- Fixed outer wall of the last drag stage in a vacuum pump: a spinning drum drags gas down along it, up to about 10 mbar.
- Datum: the shoulder at the top of the housing's bore, depths measured down. The aluminium housing has a Ø234 bore, 65 mm deep; above the shoulder its bore is Ø224. Round this part its wall is 10.5 mm thick.
- The drum is Ø220, and its rim lies 6 mm down. Gas comes over that rim from inside.
- The drum turns at 18,000 rpm, clockwise from above. Hot and at speed, its radius grows by 0.44 mm.
- Leave at least the lowest 15 mm of the bore open, where gas collects on its way to a port.
- The housing is lowered over the drum with this part already in it.
- Clean, dry vacuum; 500 a year.

The stage has to drag gas downward past a drum that grows. Six right-handed ribs do this, because clockwise drag along a right-handed groove leads down. Their tips are cut at 110.6 mm radius, and the shrink fit presses them in by about 0.03 mm. That leaves 0.57 mm to the cold drum and 0.13 mm to the hot one.

Near 10 mbar, gas flows back roughly with the cube of the groove's depth, so the grooves are only 1.4 mm deep. The lead is 96 mm and each rib is 4 mm thick along the axis. The ribs cover 38 mm from the drum's rim down; above them, 6 mm of plain Ø224 bore lets the gas turn. The part ends 44 mm down and leaves 21 mm open.

6061 expands with the aluminium housing. The outside is Ø234.1, so the part is shrunk in, and warming the housing by 18 K just clears it. Of the 0.05 mm of interference on the radius, the part's 5 mm wall takes up about two thirds, and the housing's 10.5 mm wall the rest. It is turned from tube, with the grooves chased inside. A 0.6 × 2 mm taper at the foot of the ribs guides them over the drum.

CAD program (build123d, mm):

```python
"""Outer drag stator.

z = 0 is the part's foot, 44 mm below the housing's shoulder, and z points up. The Z_ constants are heights over the pump's floor.
"""

from build123d import *

CHAMBER_R = 117
Z_LINER_TOP = 347
Z_RIB, Z_DRUM_TOP = 303, 341
DRUM_WALLS = [(74, 77.5), (92, 95.5), (106.5, 110)]
DRAG_GAP, RIB_STARTS, RIB_T = 0.2, 6, 4
DRUM_GROWTH = 0.25, 0.3, 0.4  # more gap outside each wall, which swells 0.23, 0.33 and 0.44 at full speed and 100 K over its stator
RIB_LEAD_IN = 0.6, 2  # guides the ribs over the drum as the head is lowered
OUTER_WALL = (112, CHAMBER_R + 0.05)
RIB_HIGH = Z_DRUM_TOP - Z_RIB
OUTER_RIBS = DRUM_WALLS[2][1] + DRAG_GAP + DRUM_GROWTH[2], 96


def outline(points, plane=Plane.XZ):
    """A closed sketch through (x, y) or (x, y, corner radius)."""
    with BuildSketch(plane) as sketch:
        Polygon(*[p[:2] for p in points], align=None)
        for x, y, radius in (p for p in points if len(p) == 3):
            fillet(sketch.vertices().sort_by_distance((x, y, 0))[0], radius)
    return sketch.sketch


def window(xs, ys, radius=0, plane=Plane.XZ):
    """A rectangle between two x and two y."""
    corners = [(xs[0], ys[0]), (xs[1], ys[0]), (xs[1], ys[1]), (xs[0], ys[1])]
    return outline([(*c, radius) if radius else c for c in corners], plane)


def helical_ribs(r0, r1, z0, z1, lead, starts=RIB_STARTS, thick=RIB_T):
    """Ribs of even thickness between two radii; a negative lead is left-handed."""
    span = 360 * thick / abs(lead)
    section = Face.revolve(Edge.make_line((r0, 0, z0), (r1, 0, z0)), span, Axis.Z)
    rib = Solid.extrude_linear_with_rotation(section, (0, 0, z0), (0, 0, z1 - z0), 360 * (z1 - z0) / lead)
    return [rib.rotate(Axis.Z, 7 + 360 * k / starts) for k in range(starts)]


def ribbed_wall(grooved, wall, top, inner, outer=None):
    """A tube with helical ribs inside and, if given, outside. Before it is grooved, they are plain bands."""
    tips, (lead, long) = (inner[0], outer[0] if outer else wall[1] + 1), RIB_LEAD_IN
    with BuildPart() as tube:
        revolve(window(wall, (-2, top)), Axis.Z)
        for radii, ribs in (((tips[0] - 0.5, wall[0] + 1), inner), ((wall[1] - 1, tips[1] + 0.5), outer)):
            if ribs and grooved:
                add(helical_ribs(*radii, -1, RIB_HIGH, ribs[1]))
            elif ribs:
                revolve(window(radii, (-1, RIB_HIGH)), Axis.Z)
        revolve(outline([(tips[0] + lead, 0), (tips[1] - lead, 0), (tips[1], long), (tips[1], top + 1), (tips[0], top + 1), (tips[0], long)]), Axis.Z, mode=Mode.INTERSECT)
    return tube.part


grooved = True

top, outside = Z_LINER_TOP - Z_RIB, OUTER_WALL[1]
with BuildPart() as stator:
    add(ribbed_wall(grooved, OUTER_WALL, top, OUTER_RIBS))
    revolve(outline([(outside - 0.6, top), (outside, top - 2), (outside + 1, top - 2), (outside + 1, top)]), Axis.Z, mode=Mode.SUBTRACT)  # lead-in

result = stator.part
```
